Four of these connect the cranks of a lifting robot to the frame that rises with the load. Each swings on two pins as the crank turns.

The pins are parallel and 115 mm apart. Both have 20 mm hardened journals, 20.45 mm long between the flat face that holds the pin, which is the crank's below and a frame rib's above, and a 28 mm retaining washer. The bearings are needle bushes, 26 mm outside and 18 mm long, pressed in on the bench. The lifted frame's plate lies 27 mm above the upper pin. For assembly the link is lowered through a slot 34 mm wide.

Load: up to 6.6 kN pressing the pins toward each other, and 1.3 kN pulling them apart when a tall load brakes. Motion: up to 16 degrees of lean, to one side only, slow, many times an hour. 1,200 a year.

A load of 6.6 kN is little for a steel bar this short. What sizes it is the two needle bushes: they need a bore that stays round and covers their full length.

So I take 19.05 mm C45 plate. It holds the 18 mm bushes and leaves 0.7 mm on each side between the pin's holding face and the washer. The outline is a plain slot shape 38 mm wide, which keeps 6 mm of steel round each 26 mm bore. Its round end reaches 19 mm past the upper pin, 8 mm short of the plate above.

The outline is cut by laser. Both seats are then bored in one set-up, so they stay parallel and at 115 mm. They have 0.5 mm lead-ins. A needle bush in steel takes N7, 0.007 to 0.028 mm under the bush size, so the seats are bored to 26 N7, which is 25.972 to 25.993 mm, and the model has them at 25.98 mm. A seat 0.04 mm under, at 25.96 mm, would be too tight: it lies 0.012 mm below the smallest bore allowed.

The model, in OpenSCAD:

```openscad
// Link, lying flat: the lower pin's axis is at the origin, the upper pin's at x = 115.

$fn = 96;
eps = 0.01;

TIGHT = 0.02;  // draws the seats at 25.98, within 26 N7 (25.972 to 25.993)
LEAD_IN = 0.5;
LINK = 115;
LINK_T = 19.05;
LINK_W = 38;
NEEDLE = [26, 18];
NEEDLE_SEAT = NEEDLE[0] - TIGHT;

// A through bore of diameter d, with a lead-in at both ends.
module seat(d) {
    r = d / 2;
    rotate_extrude()
        polygon([
            [0, -eps],
            [r + LEAD_IN + eps, -eps],
            [r, LEAD_IN],
            [r, LINK_T - LEAD_IN],
            [r + LEAD_IN + eps, LINK_T + eps],
            [0, LINK_T + eps]
        ]);
}

module link() {
    difference() {
        linear_extrude(LINK_T)
            hull()
                for (x = [0, LINK])
                    translate([x, 0]) circle(d = LINK_W);
        for (x = [0, LINK])
            translate([x, 0, 0]) seat(NEEDLE_SEAT);
    }
}

link();
```
